- Balances a drone's camera ball about its axes, so that small motors can hold it still.
- Datum: the ball's centre, x to the right, y to the rear, z up.
- It must add about 240 g mm behind the tilt axis (x) and 280 g mm to the left of the roll axis (y).
- It sits on the outer face of a sheet cheek at x = -15.7, which has 2.2 mm holes at y = 17, z = ±5. M2 screws with heads 1.6 mm high pass through it into a part behind the cheek.
- Room: the ball's inside is 34.5 mm in radius, with a flat at x = -26.5.
- Screwdriver holes in the cheek, 4.5 mm across at y = 5, z = ±5, must stay open.
- 1,000 a year, in a closed ball.

Room is short and mass is the whole point, so I choose brass at 8.5 g/cm³. Aluminium with the same face would have to be 19 mm thick, and only 11 mm is free.

A plain block does it: 6 mm thick, 15 mm along y and 20 mm high, sawn from bar and drilled. It weighs about 15 g. Its middle lies 16 mm behind the tilt axis and 18.7 mm left of the roll axis, which gives 240 and 280 g mm.

It begins at y = 8.5, just clear of the screwdriver holes, which end at 7.25. Its far corners lie 33.5 mm from the ball's centre, 1 mm inside the shell. The screw heads end 3.2 mm short of the flat.

Two plain 2.2 mm holes let the screws pass through to their thread behind the cheek.

CAD program (OpenSCAD, mm):

```openscad
// Outer weight. Here x = 0 is its outer face, which lies at x = -21.7 from the
// ball's centre; y and z count from that centre.

$fn = 96;

CHASSIS_H = 20;
OUTER_WEIGHT = [6, 8.5, 23.5];  // thickness, y from, y to
WEIGHT_SCREW = [17, 5];         // y, z to either side
hole = 2.2;                     // clearance for a 2 mm screw
eps = 1;

t = OUTER_WEIGHT[0];
y0 = OUTER_WEIGHT[1];
y1 = OUTER_WEIGHT[2];

difference() {
    translate([0, y0, -CHASSIS_H / 2])
        cube([t, y1 - y0, CHASSIS_H]);

    for (i = [-1, 1])
        translate([-eps, WEIGHT_SCREW[0], i * WEIGHT_SCREW[1]])
            rotate([0, 90, 0])
                cylinder(d = hole, h = t + 2 * eps);
}
```
